This enclosure keeps graphite dust off a signal board and carries the sockets that are soldered to it. The board is 146 x 50 x 1.6 mm, with Ø3.2 holes on 136 x 38 mm and parts up to 10 mm high on the face away from the sockets. From its centre, seen from the sockets' side, M8 sockets lie at y 12, x ±10, ±30 and ±50, and at y -12, x -50, -20 and 50; a 12-pin M12 socket lies at x 15, y -12. Their barrels, M12 x 1 and M16 x 1.5, have a 1 mm flat toward +y, and their bodies reach 8 mm behind the panel. Tightening their nuts must not strain the solder. A flat steel plate, 76 mm high, closes the back; its neighbours leave 176 mm of length and 40 mm of depth. Build rate: 150 a year.

Ten sockets and one board have to agree in position, so I cut every seat from one block of 6061. Milling needs no mould, which suits 150 a year, and the box is then anodised, with its M4 threads and the spots under the sockets' nuts masked to carry the earth.

It is 170 x 63 x 26 mm with a 3 mm socket wall. D-shaped holes, 0.1 mm over the barrels, take the nuts' torque on the flats. The board rests on a ledge at each end, 14 mm deep, while the sockets' bodies end at 15 mm. That 1 mm gap keeps them off the board until the pins are soldered, last of all, from the open side.

Between the ledges the pocket goes 23 mm deep. Its 4.5 mm corners let a stout cutter reach the floor.

A recess 2.1 mm deep round the pocket holds a 3 mm foam sheet. The rim bears on the plate and sets the squeeze, and four M4 threads lie outside the seal. Over the pocket the foam keeps its 3 mm, which leaves 9.4 mm free above the board. Parts 10 mm high so press 0.6 mm into it, less than the 0.9 mm squeeze at its edge, and stay 2.4 mm off the plate.

CAD program (CadQuery, mm):

```python
"""Trigger box. Open toward the plate on z = 0; its rim bears on the plate all round the gasket, and the board lies on a ledge at each end."""

import math

import cadquery as cq

GASKET_SET = 2.1
BOX_L, BOX_H, BOX_T, BOX_WALL, BOX_HOLES = 170, 63, 26, 3, (162, 54)
BOX_POCKET = (150, 54)
BOX_LAND = 3
BOX_R, BOX_POCKET_R, BOX_THREAD, BOX_LEDGE_THREAD = 4, 4.5, 9, 6
TRIGGER_HOLES = (136, 38)
TRIGGER_SPAN = 128
SOCKET_H = 8
SOCKET_PITCH = 20
SOCKET_ROW = 12
PANEL_THREAD = {8: 12, 12: 16}
SOCKETS = {name: (SOCKET_PITCH * (k - 2.5), SOCKET_ROW) for k, name in enumerate(["emitter", "encoder", "camera 1", "camera 2", "camera 3", "camera 4"])}
SOCKETS |= {name: (SOCKET_PITCH * k, -SOCKET_ROW) for name, k in [("front light", -2.5), ("receiver", -1), ("rear light", 2.5)]}
HOST_SOCKET = (15, -SOCKET_ROW)
BOX_SOCKETS = [*[(8, spot) for spot in SOCKETS.values()], (12, HOST_SOCKET)]
SOCKET_FLAT, D_HOLE_PLAY, D_HOLE_R = 1, 0.1, 1.1  # a flat on each barrel takes its nut's torque in a D-hole
SOCKET_GAP = 1
PITCH = {3: 0.5, 4: 0.7, 5: 0.8, 6: 1, 8: 1.25, 10: 1, 12: 1, 16: 1.5}  # from M10 on, the connectors' fine threads


def tapped(spots, d, depth):
    """Blind tapped holes at the given spots, drilled three pitches deeper."""
    thread = spots.circle(d / 2).extrude(depth)
    drill = spots.circle((d - PITCH[d]) / 2).extrude(depth + 3 * PITCH[d])
    return thread.union(drill)


SOCKET_SEAT = BOX_T - BOX_WALL - SOCKET_H
BOX_LEDGE = SOCKET_SEAT - SOCKET_GAP


def rounded_block(length, width, height, r):
    """A block on z = 0 with rounded upright edges."""
    return cq.Workplane("XY").rect(length, width).extrude(height).edges("|Z").fillet(r)


def round_pocket(beyond, depth):
    """The box's pocket, grown all round."""
    return rounded_block(*[size + 2 * beyond for size in BOX_POCKET], depth, BOX_POCKET_R + beyond)


def d_hole(size):
    """Panel cut-out for a socket's barrel, with its flat toward +y."""
    r = (PANEL_THREAD[size] + D_HOLE_PLAY) / 2
    flat_y = r - SOCKET_FLAT
    flat_x = math.sqrt(r**2 - flat_y**2)
    return (
        cq.Workplane("XY")
        .moveTo(flat_x, flat_y)
        .threePointArc((0, -r), (-flat_x, flat_y))
        .close()
        .extrude(BOX_WALL)
        .edges("|Z")
        .fillet(D_HOLE_R)
    )


part = rounded_block(BOX_L, BOX_H, BOX_T, BOX_R).cut(round_pocket(BOX_LAND, GASKET_SET))
for length, depth in ((BOX_POCKET[0], BOX_LEDGE), (TRIGGER_SPAN, BOX_T - BOX_WALL)):
    part = part.cut(rounded_block(length, BOX_POCKET[1], depth, BOX_POCKET_R))

part = part.cut(tapped(cq.Workplane("XY").rarray(*BOX_HOLES, 2, 2), 4, BOX_THREAD))
part = part.cut(tapped(cq.Workplane("XY", origin=(0, 0, BOX_LEDGE)).rarray(*TRIGGER_HOLES, 2, 2), 3, BOX_LEDGE_THREAD))

for size, spot in BOX_SOCKETS:
    part = part.cut(d_hole(size).translate((*spot, BOX_T - BOX_WALL)))

result = part
```
